- Passes the push of a solenoid's armature to the spool of a hydraulic valve.
- Datum: the valve body's end face, outward positive. At rest the spool's end is at −7.5 and the armature's flat front at 37.3; the pin must fill that distance.
- The spool's end is flat, with a 2.5 mm centre hole.
- It slides in a 6 mm bore of the magnetic pole piece, from 10 to 34, and must not lead flux across the gap to the armature.
- Moves 3 mm each way under up to 170 N, in oil.
- 40,000 a year.

The pin crosses the magnet's working gap, so steel that carries flux is out; 304 stainless is used. At this volume it is cut and chamfered from wire on a header, then ground to diameter and length.

Its length is 37.3 + 7.5 = 44.8 mm. The diameter of 5.9 leaves 0.05 mm all round in the bore, enough to slide in oil without much tilt.

Chamfers of 0.5 mm leave end faces of 4.9 mm. On the spool, less the centre hole, that is 14 mm² of contact, so 170 N gives about 12 MPa. Both ends are the same, so it can't be fitted the wrong way round.

The model, in OpenSCAD:

```openscad
// Push pin. z points outward from its end on the spool, which at rest lies at -7.5 from the body's end face.

$fn = 96;

BODY_L = 97;
END_X = BODY_L / 2;
STROKE = 3;
SPOOL_END = 41;
CHAMFER = 0.5;
POLE_Z = 34;
PIN_D = 5.9;
SHIM_T = 0.3;
ARMATURE_Z = POLE_Z + SHIM_T + STROKE;
PIN_Z = SPOOL_END - END_X;
PIN_L = ARMATURE_Z - PIN_Z;

module pin(d, length, edge) {
    rotate_extrude()
        polygon([
            [0, 0],
            [d / 2 - edge, 0],
            [d / 2, edge],
            [d / 2, length - edge],
            [d / 2 - edge, length],
            [0, length]
        ]);
}

pin(d = PIN_D, length = PIN_L, edge = CHAMFER);
```
